The cover closes the underside of a small servo and keeps its circuit board in place. Heights are from the seam, lengths from the body's middle toward the cable.
1. The shell above is 13 × 27.1 mm at the seam, with 1 mm corners. Its room is 10.9 mm wide and reaches 12.5 mm each way, less a screw post in each corner.
2. Four 1.4 mm screws at (±5, ±12.1), with heads 2.6 mm across and 0.65 high, clamp the cover. No head may stand out below.
3. The board's underside is at +0.55. Its parts need 1.8 mm below it. A foam pad, 4.8 × 2.4 × 2 mm, centred at 10.3, must press it up, squeezed by 30%.
4. A 4.9 mm wide notch in the shell's cable end holds a grommet, whose underside must be supported at +2.65.
5. At most 3.2 mm below the seam.

Glass-filled PBT, injection moulded in a plain two-plate mould, since every feature can face up or down.

The cover is 2.7 mm deep with a 1.2 mm floor, which leaves 2.05 mm under the board. The foam should end up 1.4 mm thick, so its seat is raised 0.65 mm above the floor. A lip 0.7 mm thick and 0.45 mm high enters the shell with 0.06 mm of play a side and locates the cover; its top edge is chamfered.

At the cable end a tongue rises 2.65 mm into the notch and becomes the grommet's lower seat. It is 4.84 mm wide, so it slides in without wedging.

The corners are recessed to seats 1.1 mm up at the motor end and 1.5 mm at the cable end. Both sink the heads fully and leave at least 1.2 mm of resin under the clamping load.

The model, in CadQuery:

```python
"""Bottom cover. z = 0 is its underside, so the seam with the shell above, the middle case, lies at z = 2.7; +y points toward the cable."""

import cadquery as cq
import math

LENGTH = 27.2
WIDTH = 13.0
CORNER_R = 1.0
DRAFT = 0.5
LOW_SEAM = 2.7
LUG_Z = 10.8
COVER_BEVEL, COVER_BEVEL_HEIGHT, HEAD_RECESS = 0.4, 1.2, 3.1
HEAD_SEATS = {-1: 1.1, 1: 1.5}  # height of the screw seats at the motor end and at the cable end
SCREW_X, SCREW_Y = 5.0, 12.1
SCREW_HOLE_D = 1.55
FLOOR = 1.2
DECK_UNDER = 19.4
LOW_ROOM = (5.45, 12.5, 1.5)  # half width, reach to -y and to +y alike, radius of the screw posts
MOULD_PLAY = 0.12  # across a fit between moulded faces
SHORT_LEAD = 0.2
LIP_T = 0.7
LIP_PLAY = MOULD_PLAY / 2
LOW_LIP_H = 0.45
ROOM_R, FLOOR_R = 0.5, 0.3  # inside corners
MOTOR_LENGTH = 15
FILM_T = 0.2
FILM_GAP = 0.15
BOARD_T = 0.8
FILM_Z = DECK_UNDER - MOTOR_LENGTH - FILM_T
BOARD_TOP = FILM_Z - FILM_GAP
BOARD_Z = BOARD_TOP - BOARD_T
FOAM_PAD, FOAM_T, FOAM_Y, FOAM_SQUEEZE = (4.8, 2.4, 0.5), 2.0, 10.3, 0.3
FOAM_Z = BOARD_Z - (1 - FOAM_SQUEEZE) * FOAM_T
LEAD_Z = 6.5
NOTCH = (4.9, 2.3)
SIDES = (-1, 1)
SCREWS = [(sx * SCREW_X, sy * SCREW_Y) for sy in SIDES for sx in SIDES]
SLOPE = math.tan(math.radians(DRAFT))


def level(z):
    return cq.Workplane("XY", origin=(0, 0, z))


def end_face(z):
    """How far an end wall of the middle case stands from the centre at height z."""
    return LENGTH / 2 - abs(z - LUG_Z) * SLOPE


def rounded(width, length, radius):
    return cq.Sketch().rect(width, length).vertices().fillet(radius)


def room_outline(z, room, inset=0.0):
    """The inside of a shell, between its four screw posts."""
    half, reach, post = room
    x, y, r = half - inset, reach - inset, post + inset

    # Centres of the two roundings that run from the walls into the arc around a post
    side_x = x - ROOM_R
    side_y = SCREW_Y - math.sqrt((r + ROOM_R) ** 2 - (SCREW_X - side_x) ** 2)
    end_y = y - ROOM_R
    end_x = SCREW_X - math.sqrt((r + ROOM_R) ** 2 - (SCREW_Y - end_y) ** 2)

    def on_post(cx, cy):
        k = r / (r + ROOM_R)
        return (SCREW_X + (cx - SCREW_X) * k, SCREW_Y + (cy - SCREW_Y) * k)

    corner = [(x, side_y), on_post(side_x, side_y), on_post(end_x, end_y), (end_x, y)]
    outline = level(z).moveTo(x, -side_y)
    for sx, sy in ((1, 1), (-1, 1), (-1, -1), (1, -1)):
        points = [(sx * px, sy * py) for px, py in corner[:: sx * sy]]
        outline = outline.lineTo(*points[0])
        for point in points[1:]:
            outline = outline.tangentArcPoint(point, relative=False)
    return outline.close()


plan = rounded(WIDTH, LENGTH, CORNER_R)
cover = level(COVER_BEVEL_HEIGHT).placeSketch(plan).extrude(LOW_SEAM - COVER_BEVEL_HEIGHT)
bevel = (
    level(COVER_BEVEL_HEIGHT)
    .placeSketch(plan)
    .extrude(-COVER_BEVEL_HEIGHT, taper=math.degrees(COVER_BEVEL / COVER_BEVEL_HEIGHT))
)
cover = cover.union(bevel).faces("<Z").edges().fillet(0.4)

# Corner recesses for the screw heads
for end, seat in HEAD_SEATS.items():
    recesses = (
        level(0)
        .pushPoints([(side * WIDTH / 2, end * LENGTH / 2) for side in SIDES])
        .rect(2 * HEAD_RECESS, 2 * HEAD_RECESS)
        .extrude(seat)
        .edges("|Z")
        .fillet(HEAD_RECESS / 2)
    )
    cover = cover.cut(recesses)

# Lip that enters the middle case, and the hollow inside it
lip = (
    room_outline(LOW_SEAM, LOW_ROOM, LIP_PLAY)
    .extrude(LOW_LIP_H)
    .faces(">Z")
    .edges()
    .chamfer(SHORT_LEAD)
)
hollow = (
    room_outline(FLOOR, LOW_ROOM, LIP_PLAY + LIP_T)
    .extrude(LOW_SEAM + LOW_LIP_H - FLOOR)
    .faces("<Z")
    .edges()
    .fillet(FLOOR_R)
)
cover = cover.union(lip).cut(hollow)

# Tongue that closes the notch under the grommet
tongue = level(LOW_SEAM).moveTo(0, LOW_ROOM[1] - LIP_PLAY).box(
    NOTCH[0] - MOULD_PLAY / 2,
    end_face(LOW_SEAM) - LOW_ROOM[1] + LIP_PLAY,
    LEAD_Z - NOTCH[1] / 2 - LOW_SEAM,
    centered=(True, False, False),
)
cover = cover.union(tongue)

# Seat of the foam pad
foam_seat = (
    level(FLOOR)
    .center(0, FOAM_Y + 0.2)
    .rect(FOAM_PAD[0] + 0.4, FOAM_PAD[1] + 1.0)
    .extrude(FOAM_Z - FLOOR)
    .edges("|Z")
    .fillet(FOAM_PAD[2])
)
cover = cover.union(foam_seat)

screw_holes = level(0).pushPoints(SCREWS).circle(SCREW_HOLE_D / 2).extrude(LOW_SEAM)
result = cover.cut(screw_holes)
```
